- Lets air into a bellows and passes the bellows' force to a holder.
- Distances run backward from the bellows' end face. That face is a flat ring, 6.8 to 8.5 mm in diameter, on a body of 9.5 mm, in TPC-ET elastomer of 55 Shore D. The joint must be airtight for good.
- The holder's wall lies from 1 to 2.8 mm. It has a 7.1 mm round seat, entered from the side through a 6.2 mm throat.
- Behind the wall is a space 1.9 mm long and 11.4 mm high, then a side window 5.5 mm high from 4.5 to 18.5 mm.
- A rubber tube, 7 × 4 mm, is pushed on last.
- Air from -80 to +120 kPa; 15.3 N push, 17 N pull, 43,000 cycles.
- 250,000 a year.

An airtight joint without glue or seal means welding, so the nipple is moulded in the bellows' own elastomer. Its front is a 9.5 mm disc with a flat face for a hot-plate butt weld. At 17 N the weld ring of 20 mm² sees about 0.8 MPa.

The disc is 1 mm thick and pushes on the front of the holder's wall. Behind it a 7 mm neck, 2 mm long, leaves 0.2 mm of play in the wall and is soft enough to pass the throat. An 11 mm bead, 1.5 mm thick, takes the pull.

The barb is 4.8 mm at its crest, so it stretches the 4 mm tube by 20% and still passes the 5.5 mm window. The bore is 2.2 mm and opens to a 4.2 mm cup under the neck. That keeps the neck's wall at about 1.4 mm and not a thick lump.

The model, in CadQuery:

```python
"""Inlet nipple. Butt-welded to the bellows' end face at x = 0; backward is -x. Its flange takes the push against the holder's wall, and its bead the pull"""

import cadquery as cq

ROOT_D = 9.5
NECK_D = 7
KNOB_D = 11
NIPPLE_FLANGE, BEAD_L, CUP_D = 1, 1.5, 4.2
WALL = 1.8
PLAY = 0.2  # between mouldings
NIPPLE_SEAT = NIPPLE_FLANGE + WALL + PLAY + BEAD_L  # from its weld face to its barb
BARB_L, BARB_CONE, BARB_TIP, BARB_D, BARB_NECK, AIR_D = 5.5, 3.5, 4.1, 4.8, 4.4, 2.2


def barb(shoulder, more=0):
    """Half of a barb's outline, (x, r), from its shoulder outward."""
    crest = shoulder + BARB_L - BARB_CONE
    return [(shoulder, (BARB_NECK + more) / 2), (crest - 0.3, (BARB_NECK + more) / 2), (crest, BARB_D / 2 + more), (shoulder + BARB_L, BARB_TIP / 2)]


def nipple_bore():
    """Through the barb, and opening into a cup."""
    tip, floor = -NIPPLE_SEAT - BARB_L, BEAD_L - NIPPLE_SEAT
    return (
        cq.Workplane("XY")
        .polyline([(tip, 0), (0, 0), (0, CUP_D / 2), (floor, CUP_D / 2 - 0.1), (floor - 0.5, AIR_D / 2 + 0.1), (tip, AIR_D / 2)])
        .close()
        .revolve(360, (0, 0, 0), (1, 0, 0))
    )


neck = [(x, NECK_D / 2) for x in (-NIPPLE_FLANGE, BEAD_L - NIPPLE_SEAT)]
lean, bore = 0.1, nipple_bore()  # the draft of flange and bead
bead = [(x, KNOB_D / 2) for x in (BEAD_L - NIPPLE_SEAT - lean, lean - NIPPLE_SEAT)]
nipple = (
    cq.Workplane("XY")
    .polyline([(-NIPPLE_SEAT - BARB_L, 0), (0, 0), (0, ROOT_D / 2), (lean / 2 - NIPPLE_FLANGE, ROOT_D / 2), *neck, *bead, *[(-x, r) for x, r in barb(NIPPLE_SEAT)]])
    .close()
    .revolve(360, (0, 0, 0), (1, 0, 0))
    .cut(bore)
)

result = nipple
```
